In a cord-driven toy arm this link joins the lifting hinge to the first sideways one. Datum: arm centreline, x outward, x = 0 at the lift pin, which lies across the arm at z = -4.3. The socket's eye there is 6.4 mm wide and ends in a nose of 4 mm radius, which must stop the link 22° below straight; upward it swings 86°. At x = 29, y = -4.1 an upright pin carries the next link, whose fork is 4.8 wide with cheeks of 1.75 radius; it folds 96° toward +y and 97° back. Pins: 1.5 mm, knurled. The 2 mm cord should pass 3.3 from the upright pin. A leaf spring, 0.3 thick and 5.6 wide (6.2 over its barbs), is held between x = 16.5 and 21.5, underside at z = -5.0, and presses up under the nose. The outside tapers from 13.4 to 11.7 square. Tug: 70 N. Yearly: 800,000.

Two hinges at right angles and a spring have to share 29 mm. The link is moulded in polypropylene with two slides, one for each pin's hole, as the pins stand crosswise.

At the root a fork, 6.6 mm between its cheeks, takes the socket's eye. Behind it a pocket receives the nose, and its roof, 1.2 mm above the pin, is the lower stop. The leaf slides into grooves open to the root, and its barbs bite where the grooves narrow. The window below it leans 3°, so the mould's steel can shut there without scraping.

The cord's channel is tall at the root, for the lifting notch, and funnels to a guide at x = 21, a slot 2.5 mm wide and 3.4 tall. That guide sets the 3.3 mm lever, and its floor lies 1.05 mm below the centreline. The outer eye is 4.6 mm wide: 4.6 × (3.5 − 1.7) = 8.3 mm², so the tug makes 8.5 MPa. The pin holes are 1.4 mm in the fork, to grip, and 1.7 in the eye, to turn.

The part in FreeCAD (millimetres):

```python
"""Shoulder link."""

import math

import FreeCAD as App
import Part
from FreeCAD import Vector

DRAFT, SHUT_OFF = 0.7, 3  # degrees: of a wall; of a window's edge, along which steel shuts on steel
PLAY = 0.2  # across a moulded running fit
LEAD_IN = 0.3  # chamfer on bores, pegs and shafts
KNURL_PRESS = 0.1
LINK_L = [26.5, 29, 26, 26, 25.5, 24.5]  # hinge to hinge
ARM_ROOT, ARM_TIP = 15, 5.6  # across the flats
CORNER = 0.18  # chamfer, as a part of the width
SEAM_AT, SEAM_W, SEAM_DEPTH = 17, 0.7, 0.2  # the line round the link
NOTCH = [86, 96]  # degrees: the lift notch on top, then the curl notch
BACK_STOP = 22  # degrees past straight
KNUCKLE = [2.4, 1.75]
TONGUE_W, KNUCKLE_GAP = [6.4, 4.6], 0.25  # the smallest eye bears 14 MPa under a pull of 70 N
HINGE_PIN_D, HINGE_PIN_L, PIN_COVER = 1.5, 10, 0.85  # knurled, in holes that are blind at one end
NOSE_L, NOSE_TOP = 4, 1.2  # the socket's tongue ends in an arc about the hinge: it is the cam for the leaf, and the lift's back stop for 0.4 N m
POCKET_RIM = 0.6  # only the rim of the nose's pocket leans, so that the fork still guides the tongue
LEAF_W, LEAF_T = 5.6, 0.3  # it presses the arm on the floor with 7 to 10 N mm, and gives way when the curl is held
LEAF_TAIL_W = 3.2
LEAF_KNEE = 4.9
LEAF_HELD, LEAF_END, LEAF_LIP = 16.5, 21.5, 0.6  # its grooves, from the lift hinge
LEAF_HEEL = 15.5
LEAF_RISE = 0.5
MOUTH_W, MOUTH_ROOF = [6, 5.2], [3.9, 3.4]  # the channel in each notch; its roof from the arm's middle
GUIDE_AT, GUIDE, FUNNEL_L, FLARE = 21, 2.5, 8, 0.25  # each channel narrows to a guide for the tendon
LEVER, SHOULDER_RISE = 3.3, 0.2  # the guides from the next curl hinge; the shoulder's lane above the arm's middle
BARB_H = 0.3
BARB_BITE = 0.15


def tan(degrees):
    return math.tan(math.radians(degrees))


def polar(radius, degrees):
    return Vector(radius * math.cos(math.radians(degrees)), radius * math.sin(math.radians(degrees)), 0)


def pos(x, y, z=0):
    return App.Placement(Vector(x, y, z), App.Rotation())


def placed(shape, placement):
    return shape.transformed(placement.toMatrix())


def polygon(points):
    return Part.makePolygon(points + points[:1])


def flat_sided(sections):
    """A solid with flat faces from each outline to the next."""
    faces = [Part.Face(polygon(sections[0])), Part.Face(polygon(sections[-1]))]
    for low, high in zip(sections, sections[1:]):
        for i in range(len(low)):
            faces.append(Part.Face(polygon([low[i - 1], low[i], high[i], high[i - 1]])))
    return Part.Solid(Part.Shell(faces))


def pin(d, low, high):
    """A journal, seat or pin hole along z, without draft."""
    return Part.makeCylinder(d / 2, high - low, Vector(0, 0, low))


def rib(length, width, foot, tip, lean=DRAFT):
    """A rib or cored slot along z: length by width at its tip; toward its foot it is longer by the draft, and wider by the lean."""
    ends = []
    for z, run in ((foot, 2 * abs(tip - foot)), (tip, 0)):
        x, y = (length + run * tan(DRAFT)) / 2, (width + run * tan(lean)) / 2
        ends.append([Vector(-x, -y, z), Vector(x, -y, z), Vector(x, y, z), Vector(-x, y, z)])
    return flat_sided(ends)


CUT = 30  # how far a notch's outline reaches past the link
ALONG = App.Placement(Vector(0, 0, 0), App.Rotation(Vector(0, 1, 0), 90))  # turns z to x


def width(n, x=0):
    """Across the flats of link n, x beyond its root."""
    return ARM_ROOT + (ARM_TIP - ARM_ROOT) * (sum(LINK_L[:n]) + x) / sum(LINK_L)


def hinge_plane(j, x=0):
    """Hinge j, from link j to link j + 1: z is its axis and y points into its notch."""
    back = KNUCKLE[j] - width(j + 1) / 2
    if j == 0:
        return App.Placement(Vector(x, 0, back), App.Rotation(Vector(1, 0, 0), 90))
    return pos(x, back)


def along_arm(j, x=0):
    """The same place, with z along the arm and x along the hinge."""
    return hinge_plane(j, x) * ALONG


def arm_section(x, less=0):
    """A chamfered square."""
    half = width(1, x) / 2 - less
    flat = half * (1 - 2 * CORNER)
    return [App.Rotation(Vector(1, 0, 0), 90 * side).multVec(Vector(x, half, way * flat))
            for side in range(4) for way in (-1, 1)]


def root_notch():
    """Half a notch at the root of the link. It leaves a fork of two round cheeks."""
    r = KNUCKLE[0]
    lean, slope = SHUT_OFF, tan(NOTCH[0] / 2)  # the long land on the shoulder's cheeks leans
    top = r / math.cos(math.radians(lean)) / (1 - slope * tan(lean))
    start, end = polar(r, 90 + lean), Vector(-0.3 * r, -r * math.sqrt(1 - 0.3 ** 2), 0)
    lines = Part.makePolygon([start, Vector(top * slope, top, 0), polar(CUT, 90 - NOTCH[0] / 2), Vector(-CUT, CUT, 0),
                              Vector(-CUT, -CUT, 0), Vector(-0.3 * r, -CUT, 0), end])
    cheek = Part.Arc(end, Vector(-r, 0, 0), start).toShape()
    outline = Part.Face(Part.Wire(lines.Edges + [cheek]))
    outline.translate(Vector(0, 0, -CUT))
    notch = placed(outline.extrude(Vector(0, 0, 2 * CUT)), hinge_plane(0))
    fork = placed(rib(TONGUE_W[0] + PLAY, CUT, -2 * r, r + KNUCKLE_GAP), along_arm(0))
    return [notch, fork]


def end_notch():
    """Half a notch at the outer end of the link, with room for the next link's cheeks."""
    gap = KNUCKLE[1] + KNUCKLE_GAP
    outline = Part.Face(polygon([Vector(-gap, gap / tan(NOTCH[1] / 2), 0), Vector(-gap, -CUT, 0), Vector(CUT, -CUT, 0),
                                 Vector(CUT, CUT, 0), polar(CUT, 90 + NOTCH[1] / 2)]))
    outline.translate(Vector(0, 0, -CUT))
    return placed(outline.extrude(Vector(0, 0, 2 * CUT)), hinge_plane(1, LINK_L[1]))


def eye_radius(j):
    """The socket's eye is smaller than the cheeks by the leaf that lies under it."""
    return KNUCKLE[j] - (LEAF_T if j == 0 else 0)


def tongue():
    """The closed eye at the outer end of the link."""
    r, root, reach = eye_radius(1), -KNUCKLE[1] - 2 * KNUCKLE_GAP, KNUCKLE[1]
    low, high = Vector(0, -r, 0), Vector(0, r, 0)
    lines = Part.makePolygon([high, Vector(root, r, 0), Vector(root, -r, 0), low])
    outline = Part.Face(Part.Wire(lines.Edges + [Part.Arc(low, Vector(r, 0, 0), high).toShape()]))
    outline.translate(Vector(0, 0, -TONGUE_W[1]))
    eye = outline.extrude(Vector(0, 0, 2 * TONGUE_W[1]))
    # drafted, with a lead-in for the fork
    half, slim = TONGUE_W[1] / 2, (reach - root) * tan(DRAFT)
    side = [(root, half), (reach - 0.5, half - slim), (reach + 0.1, half - slim - LEAD_IN)]
    plan = Part.Face(polygon([Vector(x, -2 * r, -z) for x, z in side] + [Vector(x, -2 * r, z) for x, z in side[::-1]]))
    eye = eye.common(plan.extrude(Vector(0, 4 * r, 0)))
    return placed(eye, hinge_plane(1, LINK_L[1]))


def pin_top():
    """Where the root hinge's pin ends, along its axis."""
    return min(HINGE_PIN_L / 2, width(1) / 2 - PIN_COVER)


def pin_holes():
    """The pin is tight in the cheeks at the link's root, and free in the eye at its end."""
    return [placed(pin(HINGE_PIN_D - KNURL_PRESS, -ARM_ROOT, pin_top()), hinge_plane(0)),
            placed(pin(HINGE_PIN_D + PLAY, -ARM_ROOT, TONGUE_W[1] / 2), hinge_plane(1, LINK_L[1]))]


def lane():
    """The tendon's lane in the link, as y and z: the middle of its guide, except that the shoulder's guide reaches higher."""
    return hinge_plane(1).Base.y + LEVER, SHOULDER_RISE


def mouth(j):
    """The channel of the link in notch j: its spans in y and z."""
    floor = eye_radius(j) + KNUCKLE[j] - width(j + 1) / 2 + 0.05
    if j == 0:  # over the nose's stop
        floor = lane()[1] - GUIDE / 2 - FLARE
    spans = (floor, MOUTH_ROOF[j]), (-MOUTH_W[j] / 2, MOUTH_W[j] / 2)
    return spans[::-1] if j == 0 else spans


def guide():
    """Likewise the guide: a slot that holds the tendon toward the curl hinges."""
    y, z = lane()
    return (y - GUIDE / 2, y + GUIDE / 2), (z - GUIDE / 2, MOUTH_W[1] / 2 - FLARE)


def rounded_rectangle(x, ys, zs, less, r=0.8):
    """Across the arm at x."""
    y0, y1 = ys[0] + less + r, ys[1] - less - r
    z0, z1 = zs[0] + less + r, zs[1] - less - r
    corners = []
    for y, z, start in ((y1, z1, 0), (y0, z1, 90), (y0, z0, 180), (y1, z0, 270)):
        turns = [math.radians(start + turn) for turn in (0, 45, 90)]
        corners.append([Vector(x, y + r * math.cos(a), z + r * math.sin(a)) for a in turns])
    edges = []
    for i, corner in enumerate(corners):
        edges.append(Part.Arc(*corner).toShape())
        edges.append(Part.LineSegment(corner[2], corners[(i + 1) % 4][0]).toShape())
    return Part.Wire(edges)


def passage(*stations):
    """A way through rounded rectangles; each station is x, the spans in y and z, and how much less it is all round."""
    return Part.makeLoft([rounded_rectangle(x, ys, zs, less) for x, (ys, zs), less in stations], True, True)


def inlet():
    """The channel from the root of the link to its guide, with the funnel that leads the tendon in."""
    funnel = GUIDE_AT - FUNNEL_L
    return passage((0, mouth(0), 0), (funnel, mouth(0), funnel * tan(DRAFT)), (GUIDE_AT, guide(), 0))


def outlet():
    """The channel from the guide of the link to its outer end."""
    return passage((GUIDE_AT, guide(), 0), (LINK_L[1], mouth(1), 0))


LEAF_LEVEL = LEAF_KNEE * tan(BACK_STOP) - eye_radius(0) / math.cos(math.radians(BACK_STOP)) - LEAF_T
LEAF_PLACE = pos(0, 0, hinge_plane(0).Base.z + LEAF_LEVEL - (LEAF_HEEL - LEAF_KNEE) * tan(LEAF_RISE))


def leaf_room():
    """Under the shoulder: the nose's pocket with the stop for its roof, the leaf's way, and the grooves that hold it."""
    pocket = placed(rib(TONGUE_W[0] + PLAY, CUT, NOSE_L - 4, NOSE_L + 0.6),
                    along_arm(0) * pos(0, NOSE_TOP - CUT / 2))
    rim = placed(rib(CUT, TONGUE_W[0] + PLAY, -KNUCKLE[0], NOSE_L + 0.6, lean=SHUT_OFF),
                 pos(0, 0, POCKET_RIM - width(1) / 2 - CUT / 2) * ALONG)
    way = placed(rib(LEAF_T + PLAY, LEAF_W + 2 * BARB_H, 0, LEAF_HELD),
                 LEAF_PLACE * ALONG * pos(-LEAF_T / 2, 0))
    window = placed(rib(CUT, LEAF_W - 2 * (LEAF_LIP + (LEAF_END - LEAF_HELD) * tan(SHUT_OFF)), 0, LEAF_END, lean=SHUT_OFF),
                    LEAF_PLACE * ALONG * pos(CUT / 2 - LEAF_T, 0))
    side = [(x, wide / 2 + BARB_H - BARB_BITE) for x, wide in ((LEAF_HELD, LEAF_W), (LEAF_END - 1, LEAF_W), (LEAF_END, LEAF_TAIL_W))]
    outline = Part.Face(polygon([Vector(x, -y, 0) for x, y in side] + [Vector(x, y, 0) for x, y in side[::-1]]))
    grooves = placed(outline.extrude(Vector(0, 0, LEAF_T)), LEAF_PLACE)
    return [pocket, rim, way, window, grooves]


def arm_link():
    stations = [(-KNUCKLE[0] - 1, 0), (SEAM_AT - SEAM_W / 2, 0), (SEAM_AT, SEAM_DEPTH), (SEAM_AT + SEAM_W / 2, 0), (LINK_L[1], 0)]
    link = flat_sided([arm_section(x, less) for x, less in stations])
    link = link.cut(end_notch())
    link = link.fuse(tongue()).removeSplitter()
    for tool in [outlet()] + root_notch() + [inlet()] + leaf_room() + pin_holes():
        link = link.cut(tool)
    return link.removeSplitter()


result = arm_link()
Part.show(result)
```
